We mount a satellite receiver on top of a short square mast, and need the piece between them. It stands in the open on a small boat, in sun and salt spray.

Measure from the mast's axis. The mast is 32 mm square, with two M5 threads in its end, 9 mm to each side of the axis. The receiver has a flat underside that must seat fully, and three M5 threads on a 34 mm radius, 120 degrees apart, the first at right angles to the line of the mast's two. Its screws must be reachable from below with the mast in place. The receiver is 155 mm across and weighs 0.52 kg; stay inside its outline. Somebody may grab it: allow 50 N sideways, 40 mm above the joint.

One per boat, 40 boats a year.

Five screws in two patterns, with a flat face on each side, need no more than a disc. I cut it from 4 mm 6061 plate and powder-coat it.

At 84 mm diameter it leaves 5.2 mm of metal outside the receiver's 5.5 mm holes and hides well within the 155 mm outline. Those screws go in from below, and their heads clear the mast by at least 8 mm.

The receiver sits flat on top, so the mast's two screws are countersunk. A 90 degree sink, 11.2 mm across, is 2.85 mm deep; 4 mm plate keeps 1.15 mm under it.

The grab load is 50 x 40 = 2,000 N mm. Even if all of it bends the disc where it leaves the mast, the chord there is 78 mm wide, less 10 mm where it crosses two holes: 68 x 4² / 6 = 181 mm³, or 11 MPa.

The model, in FreeCAD:

```python
"""Mast head."""

import math
import FreeCAD as App
import Part
from FreeCAD import Vector

MAST_HEAD, RECEIVER_BOLT_R, MAST_BOLT_Y = (84, 4), 34, 9  # the receiver's three M5 mounting holes
CLEAR = {3: 3.4, 4: 4.5, 5: 5.5, 6: 6.6, 8: 9}


def polar(radius, angle, centre=(0, 0)):
    return centre[0] + radius * math.cos(math.radians(angle)), centre[1] + radius * math.sin(math.radians(angle))


def holes(places, d):
    """Cylinders of diameter d, to be cut through the plate."""
    return [Part.makeCylinder(d / 2, MAST_HEAD[1] + 2, Vector(x, y, -1)) for x, y in places]


MAST_BOLTS = [(0, -MAST_BOLT_Y), (0, MAST_BOLT_Y)]
RECEIVER_BOLTS = [polar(RECEIVER_BOLT_R, 120 * k) for k in range(3)]

head = Part.makeCylinder(MAST_HEAD[0] / 2, MAST_HEAD[1])
head = head.cut(holes(RECEIVER_BOLTS + MAST_BOLTS, CLEAR[5]))

# 90 degree countersinks: as deep as they are wider than the hole, per side
sink_depth = (11.2 - CLEAR[5]) / 2
head = head.cut([
    Part.makeCone(CLEAR[5] / 2, 11.2 / 2, sink_depth, Vector(x, y, MAST_HEAD[1] - sink_depth))
    for x, y in MAST_BOLTS
])

result = head.removeSplitter()
Part.show(result)
```
